Each 24 µF element of an oil-filled power capacitor has its own fuse, which must cut it off if it breaks down.

Datum: centre of the collector strip's upper face, measured out towards the element's tab.
- The collector ends 10 mm out. It lies on an insulating board, 0.76 mm below the datum, which ends 33 mm out.
- The tab's upper face is 11.46 mm below the datum, 21 to 45 mm out. The board covers it up to 33 mm.
- Normal current is 4 A, and 5.7 A at full overload, all day.
- When an element punctures at the 742 V peak, seven healthy ones discharge into it: ½ x 7 x 24 µF x 742² = 46 J. That alone should be able to melt the fuse.
- A healthy element discharging its own 6.6 J must not melt it.
- The bank is switched several times a day, with inrush.
- 7,200 a year.

The fuse has to melt between 6.6 and 46 J, so its volume matters most. It is 0.4 mm copper wire, tinned for soldering and bent to a Z.

- About 37 mm is free between the joints. 0.126 mm² x 37 mm is 0.042 g, and at roughly 660 J/g it takes 28 J to melt. A 0.6 mm wire would need 62 J, more than the discharge holds.
- By the usual rule for copper in air, 80 x 0.4^1.5 = 20 A melts it, well above 5.7 A. Clearing in oil and repeated inrush are still to be tested.
- The upper run is 32 mm long, with 6 mm of it on the collector. The rest passes just above the board.
- The wire drops 36 mm out, 2.8 mm clear of the board's edge.
- An 8 mm foot lies flat on the open part of the tab for soldering.

The part in build123d (millimetres):

```python
"""Fuse wire.

The origin is the inner end of the wire's axis, 4 mm out from the datum and 0.2 mm above it; out is -X, up is +Z.
"""

from build123d import *

FOIL_W = 174
FOIL_OUT = 5
ELEMENT_H = FOIL_W + 2 * FOIL_OUT
BOARD_T = 3
MARGIN = 8  # from the element's upper foil edge to the underside of the board
LINER_T = 2
STRIP_T = 0.76
PACK_Z = LINER_T + BOARD_T
FOIL_TOP = PACK_Z + STRIP_T + ELEMENT_H
FUSE_BOARD_Z = FOIL_TOP + MARGIN
STRIP_TOP = FUSE_BOARD_Z + BOARD_T + STRIP_T
FOIL_TAB_T = 0.3
FUSE_D = 0.4
FUSE_R = 0.8
FUSE_FOOT = 8
FUSE_SPAN = 32
FUSE_RISE = STRIP_TOP - FOIL_TOP - FOIL_TAB_T

with BuildPart() as wire:
    with BuildLine(Plane.XZ):
        FilletPolyline((0, 0), (-FUSE_SPAN, 0), (-FUSE_SPAN, -FUSE_RISE), (-FUSE_SPAN - FUSE_FOOT, -FUSE_RISE), radius=FUSE_R)
    with BuildSketch(Plane.YZ):
        Circle(FUSE_D / 2)
    sweep()

result = wire.part
```
